At the tail of a sewer crawler this piece receives the tether's plug and passes its pull of up to 1,500 N to a hinged link, under 10 m of water; 60 are needed a year. From the mouth inward, the plug is 26 mm wide with a 23 x 2 O-ring near its flange and a keyed 22 mm tip ending at 21 mm; its M36 x 1.5 ring covers the outside for 18 mm, with 8 mm of thread starting 1 mm in and an M3 lock screw at 15 mm; and a keyed 18 mm contact insert sits from 21.5 to 35.5 mm. The far end screws into the link's M16 x 1.5 thread, 13 mm deep, through a 5 mm plate that it must clamp, and there it squeezes a 14.5 mm rubber grommet round the 5 mm lead.

Nearly every surface is round about one axis, so the shell is turned from 316 bar. Only the keyways and two spanner flats, 34 mm across, are milled.

The M16 spigot is the weakest place. Its relief groove is 13.7 mm across with a 7 mm bore, which leaves 109 mm², so 1,500 N gives 14 MPa. The spigot's tip squeezes the grommet as the 38 mm shoulder clamps the plate, so one thread does both jobs.

The mouth has a 26 mm sealing bore only 7 mm long, then a keyed 22.1 mm guide. The key finds its place before the contacts meet. At the guide's floor a ring-shaped room 28 mm across takes the air that the entering O-ring traps.

Outside, a groove with a 34 mm floor lies under the lock screw. A collar ahead of it stops the ring from backing off.

CAD program (build123d, mm):

```python
"""Socket shell. z = 0 is the shoulder that clamps the plate; the mouth is at z = 63 and looks along +z."""

from build123d import *

SIDES = LEFT, RIGHT = -1, 1
PLUG_D = 26
SOCKET_LAND = 7
SOCKET_L = 26
GUIDE_D = 22
GUIDE_KEY = (3.1, 12.8)
GUIDE_BLEND = 2.7
GUIDE_PLAY = 0.05
AIR_D, AIR_W = 28, 4.15  # takes the air that the O-ring drives in, at under 1 bar
RING_THREAD = 36
RING_REACH = 18
RING_RELIEF = 33.5
STUB_THREAD, STUB_RELIEF, STUB_COLLAR, LOCK_GROOVE_D, LOCK_GROOVE_W = 9.5, 2.5, 1.25, 34, 4.15  # the ring's lock screw bears on the floor of a groove, behind a collar that it can't pass
INSERT_D = 18
INSERT_KEY = (4.1, 10.2)
PIN_INSERT_L = 14
SOCKET_INSERT_L = 20
INSERT_GAP = 0.5
PLUG_FLOOR = 1
SOCKET_FLOOR = PLUG_FLOOR + PIN_INSERT_L + INSERT_GAP + SOCKET_INSERT_L
EYE_PLATE_T = 5
SHELL_D, SHELL_L, SHELL_THREAD, SHELL_SPIGOT = 38, 63, 16, 13


def outline(*corners):
    """A closed sketch through corners (a, b), or (a, b, chamfer)."""
    points = []
    for before, here, after in zip(corners[-1:] + corners[:-1], corners, corners[1:] + corners[:1]):
        spot = Vector(*here[:2])
        if len(here) > 2:
            points += [spot + (Vector(*other[:2]) - spot).normalized() * here[2] for other in (before, after)]
        else:
            points.append(spot)
    with BuildSketch() as sketch:
        Polygon(*points, align=None)
    face = sketch.sketch.face()
    return face if face.normal_at().Z > 0 else -face


def section(*corners):
    """The half section of a round piece about Z, through corners (diameter, z) or (diameter, z, chamfer)."""
    return Plane.XZ * outline(*((d / 2, *rest) for d, *rest in corners))


def groove(d, root, z, width):
    """Corners of a groove from z on, the way that the width's sign says."""
    return (d, z), (root, z), (root, z + width), (d, z + width)


def block(x0, x1, y0, y1, z0, z1, mode=Mode.ADD):
    with Locations(((x0 + x1) / 2, (y0 + y1) / 2, (z0 + z1) / 2)):
        Box(abs(x1 - x0), abs(y1 - y0), abs(z1 - z0), mode=mode)


def keyed(d, key, grow=0, blend=0):
    """A round with a round key toward -y."""
    radius, reach = key
    with BuildSketch() as sketch:
        Circle(d / 2 + grow)
        with Locations((0, radius - reach)):
            Circle(radius + grow)
        if blend:
            split(bisect_by=Plane.YZ)
            fillet([v for v in sketch.vertices() if v.X > 1 and v.Y < -1], blend - grow)
            mirror(about=Plane.YZ)
    return sketch.sketch.face()


def pocket(face, place, depth):
    """Sinks a sketch into the face that looks along the place's z."""
    extrude(place * face, depth, dir=-Plane(place).z_dir, mode=Mode.SUBTRACT)


def socket_corners(mouth):
    """The inside of a socket whose mouth looks along +z: seal bore, guide bore and air room, then the seat of the contact insert."""
    step, floor, bore = mouth - SOCKET_LAND, mouth - SOCKET_L, GUIDE_D + 2 * GUIDE_PLAY
    return ((PLUG_D, mouth, 0.6), (PLUG_D, step), (bore, step, 0.3), *groove(bore, AIR_D, floor + AIR_W, -AIR_W)[:3], (INSERT_D, floor, 0.3), (INSERT_D, mouth - SOCKET_FLOOR))


def stub_grooves(mouth):
    """The lock screw's groove and the thread's relief outside a socket: diameter, start and width."""
    relief = mouth - STUB_THREAD - STUB_RELIEF
    return (LOCK_GROOVE_D, relief - STUB_COLLAR - LOCK_GROOVE_W, LOCK_GROOVE_W), (RING_RELIEF, relief, STUB_RELIEF)


def stub_corners(mouth):
    return *(corner for sizes in stub_grooves(mouth) for corner in groove(RING_THREAD, *sizes)), (RING_THREAD, mouth, 1)


def guide(grow=0):
    return keyed(GUIDE_D, GUIDE_KEY, grow, GUIDE_BLEND)


def socket_keyways(mouth):
    pocket(guide(GUIDE_PLAY), Pos(0, 0, mouth), SOCKET_L)
    pocket(keyed(INSERT_D, INSERT_KEY), Pos(0, 0, mouth), SOCKET_FLOOR)


SHELL_BODY, SHELL_AF, SHELL_FLATS = SHELL_L - RING_REACH - 1, 34, (10, 34)


def socket_shell_section():
    tip, floor = -EYE_PLATE_T - SHELL_SPIGOT, SHELL_L - SOCKET_FLOOR
    return section((7, tip, 0.5), (13.5, tip, 0.3), (13.5, tip + 2), (SHELL_THREAD, tip + 2, 1), *groove(SHELL_THREAD, 13.7, -3.15, 3.15)[:3], (SHELL_D, 0, 0.6), (SHELL_D, SHELL_BODY, 0.6),
                   (RING_THREAD, SHELL_BODY), *stub_corners(SHELL_L), *socket_corners(SHELL_L), (16, floor), (16, 4), (7, 4))


with BuildPart() as shell:
    revolve(socket_shell_section())
    for side in SIDES:
        block(side * SHELL_AF / 2, side * SHELL_D, -SHELL_D, SHELL_D, *SHELL_FLATS, Mode.SUBTRACT)
    socket_keyways(SHELL_L)

result = shell.part
```
